- Last wheel of a toy's gear train, and one half of the slip clutch that protects it.
- Datum: the plane where the clutch spring presses on this gear; z runs from there towards the hub.
- Pinion: acetal, 9 teeth, module 0.7, 20°, shifted +0.4, centre distance 14, z -1.1 to 4.75. Reduction 31:9.
- Hub: acetal, a flange 15.2 across from z 2, with ten ramped seats between radii 5.4 and 7.6, 0.6 deep, 0.82 wide at the bottom, flanks 30°. The gear is centred on the flange's rim.
- Spring: 4.7 across, 26 N. Shaft: 3 mm, turning with the hub.
- When the clutch slips, the gear moves 0.6 towards the spring and back. Another wheel's face lies at z -1.1, the case at z 4.8.
- Slip torque: at most 0.33 N m. Greased, indoors.
- 200,000 a year.

The case and the next wheel leave 5.9 mm along the shaft, and slipping uses 0.6. I make the gear 4.6 wide: 0.2 stays free at the case and 0.5 at the other wheel when it rides out, and the full face stays in mesh.

At 0.33 N m and a pitch radius of 10.85 the teeth carry 30 N. With a form factor of 0.3 that is 30 / (4.6 × 0.7 × 0.3) = 31 MPa, within reach of PA6, which also runs well on the acetal pinion and hub. The 31 teeth are shifted by -0.4 to suit the pinion.

A pocket 15.3 across takes the hub's flange and leaves about 2 mm of rim under the teeth. Ten dogs stand on the 2 mm web, 0.6 high with 30° flanks, so they ride out in both directions. The web's other face is flat for the spring. The bore is 3.24, clear of the shaft, since the flange does the centring. Injection moulding gives teeth, pocket and dogs in one shot.

The model, in CadQuery:

```python
"""Output gear. It is centred on the rim of the hub's flange, and slides along it when the clutch slips."""

import math
import cadquery as cq


def sin(degrees):
    return math.sin(math.radians(degrees))


def cos(degrees):
    return math.cos(math.radians(degrees))


LAST = (0.7, 9, 31)
SHIFT, BACKLASH = 0.4, 0.1
OUTPUT_FACE = 4.6
SHAFT_D = 3
DOGS, DOG_R, DOG_TOP, DOG_HIGH, DOG_FLANK = 10, (5.4, 7.6), 0.8, 0.6, 30
GEAR_WEB = 2


def gear_outline(module, count, shift):
    """Involute teeth of 20 deg, the first along x. Pinions are shifted out and have stub tips."""
    pitch = module * count / 2
    base, root, tip = pitch * cos(20), pitch + module * (shift - 1.25), pitch + module * (shift + (0.85 if shift > 0 else 1))

    def half(radius):
        involute = lambda angle: math.tan(angle) - angle
        thick = module * (math.pi / 2 + 2 * shift * math.tan(math.radians(20))) - BACKLASH / 2
        return math.degrees(thick / (2 * pitch) + involute(math.radians(20)) - involute(math.acos(min(base / radius, 1))))

    def at(radius, side, tooth):
        angle = 360 * tooth / count + side * half(radius)
        return radius * cos(angle), radius * sin(angle)

    start = max(base, root)
    middle = (start + tip) / 2
    teeth = cq.Workplane("XY").moveTo(*at(root, -1, 0))
    for k in range(count):
        if k > 0:
            teeth = teeth.lineTo(*at(root, -1, k))
        if start > root:
            teeth = teeth.lineTo(*at(start, -1, k))
        teeth = (
            teeth.threePointArc(at(middle, -1, k), at(tip, -1, k))
            .lineTo(*at(tip, 1, k))
            .threePointArc(at(middle, 1, k), at(start, 1, k))
        )
        if start > root:
            teeth = teeth.lineTo(*at(root, 1, k))
    return teeth.close()


def dogs():
    """The clutch's ramped teeth, as they stand on the output gear's web."""
    top, foot = DOG_TOP / 2, DOG_TOP / 2 + DOG_HIGH / math.tan(math.radians(DOG_FLANK))
    dog = (
        cq.Workplane("YZ", origin=(DOG_R[0], 0, 0))
        .polyline([(-foot, GEAR_WEB), (foot, GEAR_WEB), (top, GEAR_WEB + DOG_HIGH), (-top, GEAR_WEB + DOG_HIGH)])
        .close()
        .extrude(DOG_R[1] + 0.3 - DOG_R[0])
    )
    return [dog.rotate((0, 0, 0), (0, 0, 1), 360 * k / DOGS) for k in range(DOGS)]


gear = (
    gear_outline(LAST[0], LAST[2], -SHIFT)
    .extrude(OUTPUT_FACE)
    .faces(">Z")
    .workplane(origin=(0, 0, OUTPUT_FACE))
    .circle(DOG_R[1] + 0.05)
    .cutBlind(GEAR_WEB - OUTPUT_FACE)
)
for dog in dogs():
    gear = gear.union(dog)
gear = gear.cut(cq.Workplane("XY").circle(SHAFT_D / 2 + 0.12).extrude(15, both=True))

result = gear
```
